- The plate that joins two folding propeller blades to a drone's motor. A second plate above the blades shares their pull.
- Datum: motor axis, on the face that lies on the motor.
- Motor: an 18 mm round spigot, 2.5 mm high, and four M4 threads on a 28 mm circle.
- Blades: each turns on a 10 mm steel stud, pressed into this plate 33 mm from the axis, one on either side.
- At 3,200 rpm each stud pulls outward on this plate with up to 2.2 kN: half the blade's pull, plus the couple from its lift.
- Any error in the studs' positions is felt as vibration.
- Outdoors; 20,000 a year.

Balance matters most here: the spigot hole and both stud holes must agree. The outline can be rough, so I blank it from 3 mm 6061-T6 and then ream those three holes in one jig. The four screw holes are plain 4.5 mm clearance, so the spigot alone centres the plate.

The plate is 92 mm long. It is about 42 mm wide in the middle, where the 18 mm hole and four screws take material away, and narrows to rounded ends. Across a stud hole, 19.6 mm of width remains. There 2.2 kN gives 2,200 / 59 mm² = 37 MPa, and 73 MPa where the stud bears on the hole. Both are well below the yield of about 275 MPa, which leaves room for fatigue.

The reamed holes have a 0.3 mm lead-in for the spigot and the pressed studs. The blank is tumbled and anodised.

The model, in CadQuery:

```python
"""Lower hub plate."""

import math
import cadquery as cq

CLEARANCE = {3: 3.4, 4: 4.5, 5: 5.5}


def polar(radius, degrees):
    return radius * math.cos(math.radians(degrees)), radius * math.sin(math.radians(degrees))


SHAFT_HEAD = 18
HUB_SCREWS = [polar(14, 45 + 90 * k) for k in range(4)]
BLADE_PIVOT = 33
CLAMP_PLATE = 3
STUD_D = 10
LEAD = 0.3

LOWER_CLAMP = [(-46, -12), (0, -22), (46, -12), (46, 12), (0, 22), (-46, 12)]

plate = (
    cq.Workplane("XY")
    .polyline(LOWER_CLAMP)
    .close()
    .extrude(CLAMP_PLATE)
    .edges("|Z and (<X or >X)")
    .fillet(10)
    .edges("|Z and (<Y or >Y)")
    .fillet(40)
)

# reamed bores, with their lead-in on the underside
plate = (
    plate.faces("<Z")
    .workplane(origin=(0, 0, 0))
    .pushPoints([(-BLADE_PIVOT, 0), (BLADE_PIVOT, 0)])
    .cskHole(STUD_D, STUD_D + 2 * LEAD, 90)
)
plate = (
    plate.faces("<Z")
    .workplane(origin=(0, 0, 0))
    .cskHole(SHAFT_HEAD, SHAFT_HEAD + 2 * LEAD, 90)
)

plate = (
    plate.faces(">Z")
    .workplane(origin=(0, 0, 0))
    .pushPoints(HUB_SCREWS)
    .hole(CLEARANCE[4])
)

result = plate
```
